Design the body from which the three arm drives of a 110 kg delta robot hang, in a dry hall at IP65; 30 are needed a year. Measured from its upright axis and underside, each drive (at 0, 120 and 240 degrees) takes four M10 screws at 128 and 272 out by 68 and 126 across, 8 mm pins at 128 and 272 by 97, and a 36 cable way at 200 by 108; it reacts 195 N m about a tangential axis, and its arm meets an M6 buffer at radius 314. At height 135 a plate with a 764 opening takes six M16 screws, 407 out and 35 either side of 60, 180 and 300 degrees, with M10 lifting eyes between them, which rise through 30 wide notches in the plate, and 10 mm pins at 398 by 58 from 60 and 300; a 750 lid has nine M6 screws on radius 364 and a 708 x 3 O-ring, inside goes a board on M3 screws 90 x 60 apart, and three M20 glands are screwed into the floor from below at 100 by -76, -44 and -12.

The drives hang below, the mount is above, and cables need a sealed room between them, so the base is a round bowl. Thirty a year suit sand casting in A356 round a core; rim and underside are then milled flat.

The floor is 15 thick. A drive's 195 N m acts on screws 144 apart, so a pair takes 195 / 0.144 = 1.35 kN, or 0.7 kN a screw. The threads of buffers and glands run right through the floor, and the drives seat on it without a groove, so these threads and faces get liquid sealant.

The wall leans outward from radius 335 at the foot to 378 at the rim. The rim is 28 wide, which holds the O-ring's groove and, outside it, the lid's screws, so these need no seals.

Three lugs reach out to radius 432 under the plate. They widen toward the bowl, where their bending is greatest, and have 2 degrees of draft. The M16 threads run right through them. Each lifting eye stands between its lug's two screws, so the robot hangs from the same three lugs that later carry it.

The part in CadQuery (millimetres):

```python
"""Robot base."""

import math
import cadquery as cq

ARM_ANGLES = (0, 120, 240)
AXES_R = 200
BASE_H = 135
BASE_FLOOR = 15
BASE_RIM_H = 40
BASE_FOOT_R, BASE_RIM_R, BASE_MOUTH_R = 335, 378, 350
LUG_R, LUG_W, LUG_BOLT_R, LUG_BOLT_SPAN = 432, 120, 407, 70
LUG_DOWEL_AT = (398, 58)
LID_SCREW_R = 364
LID_SCREWS = 9
LID_RING, LID_GROOVE = (708, 3), (4, 2.3)  # bore and cord; width and depth, for 23% of squeeze
FLOOR_WAYS, SMALL_GLAND = ((100, -76), (100, -44), (100, -12)), 20  # for the wrist's power cable, its encoder cable and the hose
BUFFER_R = 314
BOARD_W = 100
BOARD_H = 70
BOARD_SCREW_INSET = 5
CASE_BOLTS = [(x, z) for x in (-72, 72) for z in (68, 126)]  # down through the floor, into each drive
CASE_DOWELS = [(x, 97) for x in (-72, 72)]
CASE_CABLE_Z, CASE_CABLE_D = 108, 36
PITCH = {3: 0.5, 4: 0.7, 5: 0.8, 6: 1, 8: 1.25, 10: 1.5, 12: 1.75, 16: 2}
CLEAR = {3: 3.4, 4: 4.5, 5: 5.5, 6: 6.6, 8: 9, 10: 11, 12: 13.5, 16: 17.5}
UP = 1
DOWN = -1


def polar(radius, angle):
    return radius * math.cos(math.radians(angle)), radius * math.sin(math.radians(angle))


def ring_of(diameter, count, start=0):
    return [polar(diameter / 2, start + k * 360 / count) for k in range(count)]


def grid(width, height, centre=(0, 0)):
    return [(centre[0] + i * width / 2, centre[1] + j * height / 2) for i in (-1, 1) for j in (-1, 1)]


def turned(corners):
    """Revolves the half section through corners (radius, z) about Z."""
    return cq.Workplane("XZ").polyline(corners).close().revolve(360, (0, 0, 0), (0, 1, 0))


def holes(diameter, depth, points, z, way=DOWN):
    return cq.Workplane("XY", origin=(0, 0, z)).pushPoints(points).circle(diameter / 2).extrude(way * depth)


def tapped(size, depth, points, z, way=DOWN):
    """Blind threads, with the tap drill going three pitches deeper."""
    drill = round(size - PITCH[size], 1)
    return holes(size, depth, points, z, way).union(holes(drill, depth + 3 * PITCH[size], points, z, way))


def reamed(size, depth, points, z, way=DOWN):
    """Blind dowel holes, with the drill going a little deeper than the reamer."""
    drill = round(size - 0.2, 1) / 2
    hole = turned([(0, 0), (size / 2, 0), (size / 2, depth), (drill, depth), (drill, depth + 0.5), (0, depth + 0.5 + 0.6 * drill)])
    if way == DOWN:
        hole = hole.rotate((0, 0, 0), (1, 0, 0), 180)
    tool = cq.Workplane("XY")
    for x, y in points:
        tool = tool.union(hole.translate((x, y, z)))
    return tool


def base_room():
    room = turned([(0, BASE_FLOOR), (BASE_FOOT_R - 8, BASE_FLOOR), (BASE_MOUTH_R - 2, BASE_H - BASE_RIM_H - 20), (BASE_MOUTH_R, BASE_H), (0, BASE_H)])
    room = room.edges(cq.selectors.RadiusNthSelector(1)).fillet(30)
    return room.edges(cq.selectors.RadiusNthSelector(0)).fillet(12)


def make_lug():
    """A lug along +X, narrowing downwards by 2 degrees."""
    height = BASE_RIM_H - 4
    corners = [(BASE_FOOT_R, -0.8 * LUG_W), (LUG_R, -LUG_W / 2), (LUG_R, LUG_W / 2), (BASE_FOOT_R, 0.8 * LUG_W)]
    top = cq.Wire.makePolygon([cq.Vector(x, y, BASE_H) for x, y in corners], close=True)
    top = top.fillet2D(15, [v for v in top.Vertices() if v.X > LUG_R - 1])
    bottom = top.offset2D(-height * math.tan(math.radians(2)), "intersection")[0].moved(cq.Location((0, 0, -height)))
    return cq.Workplane(obj=cq.Solid.makeLoft([top, bottom], True))


def base_outside():
    cone = BASE_H - BASE_RIM_H
    outside = turned([(0, 0), (BASE_FOOT_R, 0), (BASE_RIM_R - 1, cone), (BASE_RIM_R, BASE_H), (0, BASE_H)])
    outside = outside.edges(cq.selectors.RadiusNthSelector(1)).fillet(20)
    lug = make_lug()
    for angle in ARM_ANGLES:
        outside = outside.union(lug.rotate((0, 0, 0), (0, 0, 1), angle + 60))
    return outside


def turned_points(points, angles):
    return [polar(math.hypot(x, y), angle + math.degrees(math.atan2(y, x))) for angle in angles for x, y in points]


def base_points(points):
    """Where points (x, z) on top of the three gear housings lie in the base."""
    return turned_points([(AXES_R + x, z) for x, z in points], ARM_ANGLES)


def lug_points():
    return turned_points([(LUG_BOLT_R, side * LUG_BOLT_SPAN / 2) for side in (-1, 1)], [angle + 60 for angle in ARM_ANGLES])


def eye_points():
    return ring_of(2 * LUG_BOLT_R, 3, 60)


def lug_dowels():
    return turned_points([LUG_DOWEL_AT], (60, 300))


def board_points():
    return grid(BOARD_W - 2 * BOARD_SCREW_INSET, BOARD_H - 2 * BOARD_SCREW_INSET)


groove = (
    cq.Workplane("XY", origin=(0, 0, BASE_H - LID_GROOVE[1]))
    .circle((sum(LID_RING) + LID_GROOVE[0]) / 2)
    .circle((sum(LID_RING) - LID_GROOVE[0]) / 2)
    .extrude(LID_GROOVE[1])
)
base = (
    base_outside()
    .cut(base_room())
    .cut(holes(CLEAR[10], BASE_FLOOR + 5, base_points(CASE_BOLTS), 0, UP))
    .cut(holes(CASE_CABLE_D, BASE_FLOOR, base_points([(0, CASE_CABLE_Z)]), 0, UP))
    .cut(holes(SMALL_GLAND, BASE_FLOOR, FLOOR_WAYS, 0, UP))
    .cut(holes(6, BASE_FLOOR, ring_of(2 * BUFFER_R, 3), 0, UP))
    .cut(holes(16, BASE_RIM_H, lug_points(), BASE_H))
    .cut(tapped(10, 19, eye_points(), BASE_H))
    .cut(reamed(10, 17, lug_dowels(), BASE_H))
    .cut(reamed(8, 9, base_points(CASE_DOWELS), 0, UP))
    .cut(tapped(6, 14, ring_of(2 * LID_SCREW_R, LID_SCREWS), BASE_H))
    .cut(tapped(3, 8, board_points(), BASE_FLOOR))
    .cut(groove)
)

result = base
```
